A creasing wheel has to hang under a turning spindle with a 40 H7 socket, 100 deep and open at both ends. Heights are from the socket's upper mouth. The wheel is 36 across; with its bearings and shims it is 13 wide, and it turns on a 6 x 36 pin whose axis crosses the spindle's at 127 down. It presses on the sheet with 300 N, which pushes the tool upwards. An M5 screw enters the socket from the side, square to the pin, at 95.5 down; it must hold the tool and fix its angle. A plate with a 54 mm hole surrounds the tool from 1 to 7 up. An M8 knob on top pulls the tool out. 120 a year.

The tool drops in from above, so everything below the mouth has to pass a 40 mm bore. I turn the body to 39.96 in 6061, with a tapered nose to find the socket, and a 48 collar that rests on the mouth and clears the plate's hole by 3.

The 300 N pushes upwards, and a collar can't resist that. So a seat is milled 1 mm deep for the side screw. Its flat fixes the angle, and its lower wall comes up against the screw, 0.2 away.

At the bottom a slot 13.2 wide makes a fork for the wheel and shims, with 3 mm over the rim. The pin bears on about 11 mm in each cheek: 300 / (2 x 11 x 6) = 2.3 MPa. Its hole is reamed, and an M3 set screw from below keeps it in. The top is tapped M8, 14 deep.

CAD program (CadQuery, mm):

```python
"""Crease holder. Z runs up the spindle's axis, and the socket's upper mouth is at z = 162."""

import cadquery as cq

PITCH = {3: 0.5, 4: 0.7, 5: 0.8, 6: 1, 8: 1.25, 10: 1.5, 20: 2.5}
FELT_TOP = 830
BEAM_Z = 873
Z_LIFT = 60
SOCKET = 40
SLEEVE_SPAN = (62, 162)
SLEEVE_SCREW_Z = 66.5
TIP_Z = FELT_TOP + Z_LIFT - BEAM_Z  # the lowest point of the wheel's rim
TOOL_COLLAR, TOOL_SEAT = 48, 1
WHEEL_D = 36
WHEEL_T = 12
FORK_Z = (27, 56)
CREASER_TOP = 194
WHEEL_BEARING, WHEEL_SHIM, WHEEL_SCREW_Y = (6, 15, 5), 0.5, 13  # 696


def tapped(m, origin, depth):
    """A blind thread, with the tap drill's run-out under it."""
    top = cq.Workplane("XY", origin=origin)
    thread = top.circle(m / 2).extrude(-depth)
    drill = top.circle(round(m - PITCH[m], 1) / 2).extrude(-(depth + 3 * PITCH[m]))
    return thread.union(drill)


TOOL_D, TOOL_REST = SOCKET - 0.04, SLEEVE_SPAN[1]
WHEEL_Z = TIP_Z + WHEEL_D / 2
SEAT_SPAN = (SLEEVE_SCREW_Z - 2.7, SLEEVE_SCREW_Z + 5.3)
FORK_HALF = WHEEL_T / 2 + WHEEL_SHIM + 0.1


def tool_seat():
    """The flat on which the sleeve's screw keys and clamps a tool; its lower wall takes the thrust of the work."""
    return cq.Workplane("XY", origin=(SOCKET / 2 - TOOL_SEAT, 0, SEAT_SPAN[0])).box(
        SOCKET, SOCKET, SEAT_SPAN[1] - SEAT_SPAN[0], centered=(False, True, False)
    )


low, slot = FORK_Z
holder = (
    cq.Workplane("XZ")
    .polyline([
        (0, low),
        (TOOL_D / 2 - 3, low),
        (TOOL_D / 2, low + 3),
        (TOOL_D / 2, TOOL_REST),
        (TOOL_COLLAR / 2, TOOL_REST),
        (TOOL_COLLAR / 2, CREASER_TOP - 2),
        (TOOL_COLLAR / 2 - 2, CREASER_TOP),
        (0, CREASER_TOP),
    ])
    .close()
    .revolve(360, (0, 0, 0), (0, 1, 0))
)

fork = cq.Workplane("XY", origin=(0, 0, low)).box(
    2 * SOCKET, 2 * FORK_HALF, slot - low, centered=(True, True, False)
)
axle = cq.Workplane("XZ", origin=(0, 0, WHEEL_Z)).circle(WHEEL_BEARING[0] / 2).extrude(SOCKET / 2, both=True)
screw = cq.Workplane("XY", origin=(0, WHEEL_SCREW_Y, low)).circle(3 / 2).extrude(WHEEL_Z - low)

result = (
    holder.cut(fork)
    .cut(axle)
    .cut(screw)
    .cut(tapped(8, (0, 0, CREASER_TOP), 14))
    .cut(tool_seat())
)
```
